Front and top of the left shoulder on a posable figure that owners dress with screwed-on shells. Datum: the trunk's shoulder ball; x outboard, y back, z up, mm.
- The arm's 7 mm ball, at (21.4, 0, −4.7), is clamped between this piece and a rear block. Its stud, 5.6 across from 5.7 outward, hangs plumb and lifts sideways. This piece must stop it at 45°, against 5 N at the hand, 105 from the ball.
- The rear block seats the cover at y −4 near x 7.5 to 13; beyond, its plate's inner face is at y 4. The cover needs 0.8 of clamping travel.
- The trunk ball's stud lies along x in the rear block. Its M2 screw, with a head 3.5 across on a 4.5 washer, stands out of that block from x 13.2 to 14.8.
- M2 screws along y, at (x, z): fixing (10.4, 5.4), (10, −5.9); clamping (29.8, −6.3).
- Swivel ball, 5.4 mm, at (10, 0, −15), on the cap of a passive cylinder. It rocks round a fourth M2 screw along y.
- M2.5 spacers with 5 mm studs: two upright at (18.4, −0.6, 3.9) and (30.8, −0.6, 3.9), one facing forward at (21.6, −9, −3).
- Hose ferrules on M2 screws at (11.6, −9.4, 0.6), facing outboard, and (32.6, −9.4, 1.2), facing inboard and 30° up.
- 200 a year, indoor use.

Two shell spacers have to stand on top of a joint that is split down the middle. I give the whole top to the cover: a deck 3 mm thick reaches back to y 3.2, which leaves 0.8 mm to the rear plate, so the clamp can still close. Bosses under the deck give the inner stud its 5 mm and the outer one 4.7, since a window trims that boss.

Under it a web that stands 5.8 mm out of the front plate ends the lift. At 45° the stud lands on a face 2.8 mm off its axis. A push of 5 N at the hand puts 5 × 105 / 8 = 66 N there, and a short block ties the web to the deck above so that both carry it. The web also surrounds the clamp screw, with about 0.9 mm of nylon left to the stop face.

The front plate is 2 mm thick, so that it can bend onto the ball. It carries a hexagonal boss for the third spacer and two lugs for the hose. Deck, web and slanted lug together would need a complicated mould; sintered PA12 needs none.

The model, in FreeCAD:

```python
"""Left shoulder cover."""

import math
import FreeCAD as App
import Part
from FreeCAD import Vector

CLEAR = 2.3
MOUNT_PILOT = 2.1
MOUNT_STUD = 5
PLAY = 0.2
COVER_GAP = 0.8
EDGE = 0.6  # facet on the nylon pieces
BALL_D = 7
SHORT_STUD = 11.5
STUD_CORNERS = 5.6
STUD_WALL = 1.7
SWIVEL_D = 5.4
BLOCK_IN, BLOCK_OUT, BLOCK_BOSS = 4, 6, 9
BLOCK_RIB, HUB_FACE, WEB_SPLIT = 7.2, 2, 1.8  # back of the rear rib; face of the hubs; where the cover's web ends
SWIVEL_HUB_R, SWIVEL_RELIEF = 2.3, 0.9  # the cylinder's cap rocks further than the limb can lean
LIFT_STOP = 45
ARM_BALL, ARM_EYE, SHOULDER_MOUNT = Vector(21.4, 0, -4.7), Vector(10, 0, -15), Vector(21.6, -BLOCK_BOSS, -3)
SHOULDER_SCREWS, SHOULDER_CLAMPS, SHOULDER_TOP, TOP_MOUNTS = ((10.4, 5.4), (10, -5.9)), ((29.8, -6.3),), 3.9, ((18.4, -0.6), (30.8, -0.6))
SHOULDER_OUTLINE = ((7.5, 6.6), (9, 8.2), (13.2, 8.2), (14.8, 4.7), (35.4, 4.7), (40, 0), (36.6, -4.2), (33, -4.6), (32.4, -10.4), (29, -13), (15.5, -12.8), (12.8, -17.8), (7.5, -17.8))
INNER_FERRULE, OUTER_FERRULE, OUTER_FERRULE_TILT = Vector(11.6, -9.4, 0.6), Vector(32.6, -9.4, 1.2), 30  # of the front hose
X, Y, Z = Vector(1, 0, 0), Vector(0, 1, 0), Vector(0, 0, 1)


def polar(radius, angle, centre=(0, 0)):
    return centre[0] + radius * math.cos(math.radians(angle)), centre[1] + radius * math.sin(math.radians(angle))


def wide(half, centre=0):
    return centre - half, centre + half


def plate(axis, span, *corners, edge=0):
    """The outline, extruded over span along the y or z axis, with both rims chamfered by edge."""
    low, high = sorted(span)
    if axis == "y":
        way = Y
        points = [Vector(x, low, z) for x, z in corners]
    else:
        way = Z
        points = [Vector(x, y, low) for x, y in corners]
    solid = Part.Face(Part.makePolygon(points + points[:1])).extrude(way * (high - low))
    if edge:
        rims = [e for e in solid.Edges if abs((e.Vertexes[1].Point - e.Vertexes[0].Point).dot(way)) < 1e-6]
        solid = solid.makeChamfer(edge, rims)
    return solid


def block(xs, ys, zs):
    xs, ys, zs = sorted(xs), sorted(ys), sorted(zs)
    return Part.makeBox(xs[1] - xs[0], ys[1] - ys[0], zs[1] - zs[0], Vector(xs[0], ys[0], zs[0]))


def disc(span, centre, radius):
    low, high = sorted(span)
    return Part.makeCylinder(radius, high - low, Vector(centre[0], low, centre[1]), Y)


def bar(span, start, end, radius):
    """A link with round ends, along y."""
    x, z = span[0], start[1]
    a, b = Vector(x, start[0], z - radius), Vector(x, end[0], z - radius)
    c, d = Vector(x, end[0], z + radius), Vector(x, start[0], z + radius)
    outline = Part.Wire([
        Part.LineSegment(a, b).toShape(),
        Part.Arc(b, Vector(x, end[0] + radius, z), c).toShape(),
        Part.LineSegment(c, d).toShape(),
        Part.Arc(d, Vector(x, start[0] - radius, z), a).toShape(),
    ])
    return Part.Face(outline).extrude(X * (span[1] - span[0]))


def boss(at, way, diameter, length):
    return Part.makeCylinder(diameter / 2, length, at, way)


def hexagon(at, flats, length):
    """Its corners point along x."""
    radius = flats / 2 / math.cos(math.radians(30))
    return plate("y", (at.y, at.y + length), *(polar(radius, 60 * i, (at.x, at.z)) for i in range(6)))


def stop_face(ball, angle, reach):
    """The two ends of the line on which a limb's stud lands when it stands at that angle from plumb."""
    start = polar(STUD_CORNERS / 2, angle, (ball.x, ball.z))
    return polar(reach, angle - 90, start), start


SHOULDER_WEB = ((23.4, 0.4), (27.6, 0.4), (27.6, -2.6), (31.8, -2.6), (32, -5.6), (31.6, -7.6), *stop_face(ARM_BALL, LIFT_STOP, 10.2))


def block_half(outline, web, ball, eye):
    """A plate with the hubs that grip the limb's ball and guide the cylinder's.
    The web stiffens it from the ball out to the clamp screw. The cover's is deep: it sheathes that screw, and is the limb's stop."""
    x, z = eye.x, eye.z
    half = plate("y", (-BLOCK_IN, -BLOCK_OUT), *outline, edge=0.5)
    half = half.cut(block((x - 3, x + 5), (-BLOCK_IN, -BLOCK_IN - SWIVEL_RELIEF), (z - 6, z - 0.5)))
    half = half.fuse(plate("y", (-BLOCK_IN - 1, WEB_SPLIT), *web))
    half = half.cut(disc(wide(HUB_FACE), (ball.x, ball.z), 4.5))
    return half.multiFuse([
        disc((-HUB_FACE, -BLOCK_IN - 1), (ball.x, ball.z), 4.2),
        disc((-HUB_FACE, -BLOCK_IN - 1), (x, z), SWIVEL_HUB_R),
    ]).removeSplitter()


def block_holes(ball, eye, screws):
    holes = [
        Part.makeSphere(BALL_D / 2, ball, Y),
        Part.makeSphere(SWIVEL_D / 2 + PLAY, eye, Y),
    ]
    for at in (*screws, (eye.x, eye.z)):
        holes.append(disc(wide(BLOCK_RIB), at, CLEAR / 2))
    return holes


OUTER_FERRULE_WAY = Vector(-math.cos(math.radians(OUTER_FERRULE_TILT)), 0, math.sin(math.radians(OUTER_FERRULE_TILT)))
FERRULE_LUG = 2.5
LONG_LUG = 8.5


def hose_lugs():
    inner, outer = INNER_FERRULE, OUTER_FERRULE
    short = bar((inner.x - FERRULE_LUG, inner.x), (inner.y, inner.z), (-BLOCK_OUT - 0.6, inner.z), 2.5)
    long = plate("z", (-LONG_LUG, 0), (-2.8, -2), (-1.2, -3.8), (4.6, -3.8), (4.6, 3.8), (-1.2, 3.8), (-2.8, 2), edge=EDGE)
    turn = App.Rotation(Y, OUTER_FERRULE_WAY.cross(Y), OUTER_FERRULE_WAY, "ZXY")
    return [short, long.transformed(App.Placement(outer, turn).toMatrix())]


def shoulder_windows():
    return [block(xs, wide(BLOCK_OUT), (-2.2, -0.8)) for xs in ((SHORT_STUD + STUD_WALL, 16.2), (28, 32.6))]


def make_left_shoulder_cover():
    cover = block_half(SHOULDER_OUTLINE, SHOULDER_WEB, ARM_BALL, ARM_EYE)
    parts = [
        hexagon(SHOULDER_MOUNT, 5.6, MOUNT_STUD),
        plate("y", (-BLOCK_IN - 1, BLOCK_IN - COVER_GAP), (13.7, 2.2), (15.1, 2.2), (15.8, 0.9), (38.4, 0.9), (35.4, SHOULDER_TOP), (13.7, SHOULDER_TOP)),  # deck
        block((23.4, 27.6), (-BLOCK_IN - 1, WEB_SPLIT), (0, 1.2)),  # props the web against the deck
    ]
    holes = []
    for x, y in TOP_MOUNTS:
        parts.append(boss(Vector(x, y, SHOULDER_TOP), Z * -1, 4.6, MOUNT_STUD))
        holes.append(boss(Vector(x, y, SHOULDER_TOP), Z * -1, MOUNT_PILOT, MOUNT_STUD))
    for x in (22.8, 26):
        holes.append(boss(Vector(x, 0, SHOULDER_TOP), Z * -1, 1.8, 3))
    parts += hose_lugs()
    holes.append(boss(INNER_FERRULE, X * -1, CLEAR, FERRULE_LUG))
    holes.append(boss(OUTER_FERRULE, OUTER_FERRULE_WAY * -1, CLEAR, LONG_LUG))
    holes += block_holes(ARM_BALL, ARM_EYE, SHOULDER_SCREWS + SHOULDER_CLAMPS)
    holes += shoulder_windows()
    holes.append(boss(SHOULDER_MOUNT, Y, MOUNT_PILOT, MOUNT_STUD + 0.6))
    for part in parts:
        cover = cover.fuse(part)
    cover = cover.removeSplitter()
    for hole in holes:
        cover = cover.cut(hole)
    return cover.removeSplitter()


result = make_left_shoulder_cover()
Part.show(result)
```
